You're designing the moving contact of a gas-filled 12 kV load switch. It lies across a rotor and joins two fixed contacts on opposite sides. Distances are from the rotor's axis.

The fixed contacts are copper, 10 mm thick, and start at 65 mm. The knife swings into them sideways, through 60°. From open, 60° the other way joins one of them to an earth contact, also 10 mm thick and starting at 65 mm, so either edge of the knife may lead. Cast resin grips its middle out to 14 mm. From there to 30 mm it runs in a pocket 34 wide and 28 deep. Steel leaves along both broad faces press with 45 N a face at 74 mm. The chamber's wall is at 113 mm.

It carries 630 A, and 25 kA for 2 s with a 62 kA peak, and it draws the arc when switching. Volume is 2700 a year.

Each end is a jaw that straddles the fixed contact, so a short circuit's parallel currents draw its two sides together. The bar is 33 x 19 x 170 mm, which gives 20 mm of overlap. In the pocket that leaves 0.5 mm beside each edge, and 4.5 mm over each face for the leaves. A 10 mm slot leaves sides 4.5 mm thick, and two 1 mm slits split each into three fingers, so six touch separately.

With 15 N each on a 53 mm arm, the fingers close by about 0.1 mm when off the contact. Flared edges, 1 mm deep, lead only the first finger of each side back on. With square edges the other two would stand up to 0.1 mm in the contact's way, and would jam or scrape off the silver. So the fingers' inside edges along the slits have lead-ins too, 0.5 mm deep over 1.5 mm, from 61 mm out to the tip. On the contact they lie straight, so the warm copper isn't held bent.

CuCr1Zr keeps its strength warm. The knife is sawn from bar, milled and silvered. The fingers total 279 mm², or 2.3 A/mm² at 630 A. At 25 kA that becomes 90 A/mm², the weak spot. From 90 °C, 2 s of it would take the fingers to some 235 °C if no heat flowed off, and copper held in resin should stay under about 250 °C. That's close, and it must still be tested. A bar of 30 x 17 mm with 2 mm slits would have only 182 mm², and reach some 500 °C at 137 A/mm².

The price is stiffer fingers. A wider bar could keep them thinner, but wouldn't fit the pocket. Where a contact stands 0.07 mm out of line with its jaw, the fingers on one side lose all their pressure, and a slot 0.14 mm wider than its contact takes it from both sides. So slot and contacts must each be 10 mm within 0.02 mm, silver included, and the designers of the rotor and the chamber are asked to keep knives and contacts in line to 0.03 mm. At worst that uses up 0.05 of the 0.07 mm, and leaves a finger some 4 of its 15 N. Whether cast resin holds its copper that true must still be measured.

The part in build123d (millimetres):

```python
"""Switch knife."""

from functools import cache
from build123d import *

PIVOT_HOLE = 8.3
CONTACT_R = 65
BLADE_R = 85
CONTACT_T = 10
KNIFE = (33, 19)
JAW_ROOT = 15
JAW_LEAD_IN = (3, 1)
FINGERS = 3
FINGER_SLIT = 1
SLIT_LEAD_IN = 1.5
FINGER_ROOT = 22
CUT = Mode.SUBTRACT
CENTRE = [(0, 0)]
BOTH = (-1, 1)
WAY = {"X": Vector(1, 0, 0), "Y": Vector(0, 1, 0), "Z": Vector(0, 0, 1)}


def row(count, pitch, middle=0):
    return [middle + (k - (count - 1) / 2) * pitch for k in range(count)]


def grid(us, vs):
    return [(u, v) for u in us for v in vs]


def across(axis, at):
    return {"X": Plane.YZ.offset(at), "Y": Plane.XZ.offset(-at), "Z": Plane.XY.offset(at)}[axis]


def pad(sketch, axis, start, end, mode=Mode.ADD):
    """Extrudes a sketch along an axis."""
    extrude(across(axis, min(start, end)) * sketch, amount=abs(end - start), dir=WAY[axis], mode=mode)


def wide(size, middle=0):
    return middle - size / 2, middle + size / 2


def rectangles(w, h, places=CENTRE, r=0):
    with BuildSketch() as sketch:
        with Locations(*places):
            RectangleRounded(w, h, r) if r else Rectangle(w, h)
    return sketch.sketch


def upright_slots(travel, places, w=PIVOT_HOLE):
    with BuildSketch() as sketch:
        with Locations(*places):
            SlotCenterToCenter(travel, w, rotation=90)
    return sketch.sketch


def outline(corners):
    """A polygon; a third number rounds that corner."""
    if sum(a[0] * b[1] - a[1] * b[0] for a, b in zip(corners, corners[1:] + corners[:1])) < 0:
        corners = corners[::-1]
    with BuildSketch() as sketch:
        Polygon(*(c[:2] for c in corners), align=None)
        for u, v, r in (c for c in corners if len(c) == 3):
            fillet(sketch.vertices().sort_by_distance((u, v, 0))[0], r)
    return sketch.sketch


SLIT_XS = row(FINGERS - 1, (KNIFE[0] + FINGER_SLIT) / FINGERS)


@cache
def make_switch_knife():
    (w, t), (run, rise), gap = KNIFE, JAW_LEAD_IN, CONTACT_T
    reach = FINGER_SLIT / 2 + SLIT_LEAD_IN  # from a slit's middle
    slits = [p for x in SLIT_XS for p in ((x - reach, gap / 2), (x, gap / 2 + reach * rise / run), (x + reach, gap / 2))]
    half = [(-w / 2, gap / 2 + rise), (run - w / 2, gap / 2), *slits, (w / 2 - run, gap / 2), (w / 2, gap / 2 + rise)]
    # Each end is three pairs of fingers, drawn as they lie on a contact. Steel leaves press them on, so that the warm copper bears no
    # lasting stress; off the contact they close by 0.1 a side, which the lead-ins along the bar's long edges
    # and the slits take up. At 62 kA peak a finger is blown off with
    # 47 N and drawn on by the jaw's other side with 74 N. The pair that leaves last draws the arc, and the others stay clean.
    with BuildPart() as knife:
        pad(rectangles(w, 2 * BLADE_R, r=5), "Y", *wide(t))
        for side in BOTH:
            pad(rectangles(gap, 2 * (BLADE_R - JAW_ROOT), [(0, side * BLADE_R)], 4.5), "X", *wide(w), CUT)
            pad(upright_slots(2 * (BLADE_R - FINGER_ROOT), grid(SLIT_XS, [side * BLADE_R]), FINGER_SLIT), "Y", *wide(t), CUT)
            pad(outline(half + [(x, -y) for x, y in half[::-1]]), "Z", side * (CONTACT_R - 4), side * BLADE_R, CUT)
    return knife.part


result = make_switch_knife()
```
